A child switches a toy on and off with this knob, which covers the lever of a bought slide switch. Datum: underside of the switch housing, on its middle; x along the slide.
- Lever: 3 x 3 mm, from the switch body's top at z = 11.7 up to z = 16.7. It moves 1.5 mm to each side and takes about 2 N.
- The housing's cover has a slot 9.4 mm long and 6 mm wide. Its underside is at z = 13 and its top at z = 14.7.
- Under the cover there is room 3.8 mm to each side of the middle, across the slide.
- The knob goes on before the cover. It is small enough to swallow, so it must stay in when pulled with 67 N.
- Small fingers must be able to push it.
- 50,000 a year.

A press fit on a 3 mm lever cannot be trusted with 67 N, so the cover has to hold the knob. Two wings at its foot make it 7.2 mm wide, against a slot of 6 mm. Each catches 0.6 mm under the cover. They are 0.95 mm thick and clear the cover by 0.2 mm, so they do not drag. In shear they see 67 / (2 x 5.6 x 0.95) = 6 MPa.

The knob itself is 5.6 mm square, with 0.4 mm to spare in the slot at each end of its travel. It stands 4.5 mm above the cover, enough for a fingertip, and its edges are rounded.

The socket is 0.06 mm tighter than the lever, to take out the rattle, and flares at its mouth for assembly. ABS stretches over the lever without cracking easily, and the part is moulded in a plain two-part tool.

The model, in CadQuery:

```python
"""Switch knob."""

from math import radians, tan
import cadquery as cq

DRAFT = 1.0
GRIP = 0.03
SLIDE_BODY = (11.5, 5.6, 5)
SLIDE_Z = 6.7
LEVER = 3
LEVER_H = 5
KNOB, KNOB_Z = 5.6, (11.85, 19.2)
KNOB_WINGS, KNOB_WING_T = 7.2, 0.95  # they keep the knob under the cover


def lean(height, draft=DRAFT):
    return abs(height) * tan(radians(draft))


def rounded_square(size, radius):
    return cq.Sketch().rect(size, size).vertices().fillet(radius)


height = KNOB_Z[1] - KNOB_Z[0]
base = cq.Workplane("XY", origin=(0, 0, KNOB_Z[0]))

knob = (
    base.placeSketch(
        rounded_square(KNOB, 1.2),
        rounded_square(KNOB - 2 * lean(height), 1.2).moved(cq.Location(cq.Vector(0, 0, height))),
    )
    .loft(ruled=True)
    .faces(">Z")
    .edges()
    .fillet(0.8)
)

wings = (
    cq.Workplane("XY", origin=(0, 0, KNOB_Z[0]))
    .rect(KNOB, KNOB_WINGS)
    .extrude(KNOB_WING_T)
    .edges("|Z")
    .fillet(0.5)
)

socket = (
    cq.Workplane("XY", origin=(0, 0, KNOB_Z[0]))
    .rect(LEVER - 2 * GRIP, LEVER - 2 * GRIP)
    .extrude(SLIDE_Z + SLIDE_BODY[2] + LEVER_H - KNOB_Z[0])
)

lead_in = (
    cq.Workplane("XY", origin=(0, 0, KNOB_Z[0]))
    .rect(LEVER + 2 * 0.2, LEVER + 2 * 0.2)
    .workplane(offset=2)
    .rect(LEVER - 2 * GRIP, LEVER - 2 * GRIP)
    .loft(ruled=True)
)

result = knob.union(wings).cut(socket).cut(lead_in)
```
